Between a ladybug robot's wing cases and its head lies one cover that spans the body. Children fit it by hand, without glue or tools.

In mm, x forward, y from the centre line, z up from the floor:

- It rests on an upright rib at x = 40 with a radius of 62.5 and its crown at z = 75.1, and along a 3 wide ridge from x = 33 to 53. The ridge falls forward at 12 degrees.
- Two barbed tabs on the rib, at y = ±38, are 3 thick, 7 wide and 8.6 over the barbs. They squeeze a 1.5 sheet by 0.4.
- The wing cases lie above it, with their front edge at x = 44 on the centre line.
- The head's cover lies below it and starts at x = 56. No gap may show from above.
- Room: x from 25 to 90, y to ±60.
- Dry rooms, knocks from small hands; 1,500 a year with next to no tooling.

Foam of 1.5 mm fits the tabs and takes knocks by giving way. The band curves in one direction only, so it is cut flat, about 115 mm across, and warmed over a form to an outer radius of 64 mm.

Two slots are enough to hold it. They are 7 mm long and stretch over the 8.6 mm barbs. Two tabs in one line would let the band rock, but it also lies on the ridge, which stops that.

The overlaps set the length. On the centre line the band starts at x = 35, 9 mm under the wing cases, and ends at x = 78, 22 mm past the start of the head's cover. Its front edge sweeps back towards the sides, and it is 101 mm wide once curved.

The model, in FreeCAD:

```python
"""Thorax band."""

import math
import FreeCAD as App
import Part
from FreeCAD import Vector

SHEET = 3  # MDF
FOAM = 1.5  # EVA
THORAX_RIB_X = 40
TAB_W = 7
THORAX_TAB_Y = 38


def cos(degrees):
    return math.cos(math.radians(degrees))


def tan(degrees):
    return math.tan(math.radians(degrees))


class Roll:
    """The cylinder that a cover's outer face follows. It crosses the centre plane at (x, z), rises forward by pitch degrees, and has its axis at y."""

    def __init__(self, x, z, radius, pitch, y=0):
        self.x = x
        self.z = z
        self.radius = radius
        self.pitch = pitch
        self.y = y

    @property
    def plane(self):
        return App.Placement(Vector(self.x, 0, self.z), App.Rotation(Vector(0, 1, 0), -self.pitch))

    @property
    def drop(self):
        return math.sqrt(self.radius**2 - self.y**2)

    def height(self, x, y, depth=FOAM):
        rise = math.sqrt((self.radius - depth) ** 2 - (y - self.y) ** 2) - self.drop
        return self.z + (x - self.x) * tan(self.pitch) + rise / cos(self.pitch)

    def normal(self, y):
        across = (y - self.y) / (self.radius - FOAM / 2)
        return self.plane.Rotation.multVec(Vector(0, across, math.sqrt(1 - across**2)))


THORAX = Roll(x=THORAX_RIB_X, z=77, radius=64, pitch=-12)
THORAX_FRONT = [(39, 0), (37.5, 15), (33, 29.5), (26, 41.5), (18, 48), (10, 50.5)]
THORAX_BACK = [(-5, 0), (-5, 24), (-3, 41), (2.5, 47.5), THORAX_FRONT[-1]]
SIDES = (1, -1)


def rib_top(roll, x, y):
    """Where a rib at x meets its cover."""
    return min(roll.height(x + side * SHEET / 2, y) for side in SIDES) - 0.03


def slot_at(roll, x, y):
    """The middle of the slot over the rib's tab that stands at y."""
    normal = roll.normal(y)
    return x, y + (roll.height(x, y, FOAM / 2) - rib_top(roll, x, y)) * normal.y * normal.z / (normal.y**2 + normal.z**2)


def cover(roll, edges, cross_tabs):
    """A foam sheet, cut flat and warmed over a form to roll, where its slots over the tabs at (x, y) keep it. edges are the curves of its outline, seen square to the roll's axis.
    The outline is cut by a loft that spreads from that axis, so the edges are square to the sheet."""
    axis = roll.plane * App.Placement(Vector(0, roll.y, -roll.drop), App.Rotation())
    near, far = 0.5 * roll.radius, 1.1 * roll.radius

    curves = []
    for edge in edges:
        curve = Part.BSplineCurve()
        curve.interpolate([Vector(x, far * math.tan(math.asin((y - roll.y) / roll.radius)), 0) for x, y in edge])
        curves.append(curve.toShape())
    shadow = Part.Wire(curves)

    sections = []
    for height in (near, far):
        matrix = App.Matrix()
        matrix.scale(1, height / far, 1)
        sections.append(shadow.transformGeometry(matrix).translated(Vector(0, 0, height)))

    # The roll's axis lies along x, with the seams of the cylinders at the bottom
    outer = Part.makeCylinder(roll.radius, 200, Vector(0, 0, -100))
    inner = Part.makeCylinder(roll.radius - FOAM, 200, Vector(0, 0, -100))
    tube = outer.cut(inner).rotated(Vector(0, 0, 0), Vector(0, 1, 0), 90)
    sheet = tube.common(Part.makeLoft(sections, True, True)).transformed(axis.toMatrix())

    across = Vector(1, 0, 0)
    for x, y in cross_tabs:
        normal = roll.normal(y)
        lean = math.degrees(math.asin(abs(normal.dot(across))))
        x_dir = (across - normal * normal.dot(across)).normalize()
        width = SHEET / cos(lean) + FOAM * tan(lean)
        slot = Part.makeBox(width, TAB_W, 4 * FOAM, Vector(-width / 2, -TAB_W / 2, -2 * FOAM))
        place = App.Placement(
            Vector(x, y, roll.height(x, y, FOAM / 2)),
            App.Rotation(x_dir, normal.cross(x_dir), normal, "ZXY"),
        )
        sheet = sheet.cut(slot.transformed(place.toMatrix()))
    return sheet


roll = THORAX
front = THORAX_FRONT
back = THORAX_BACK
tab_y = THORAX_TAB_Y

edges = [[*[(x, -y) for x, y in half[:0:-1]], *half] for half in (front, back)]

result = cover(roll, edges, [slot_at(roll, roll.x, side * tab_y) for side in SIDES])
Part.show(result)
```
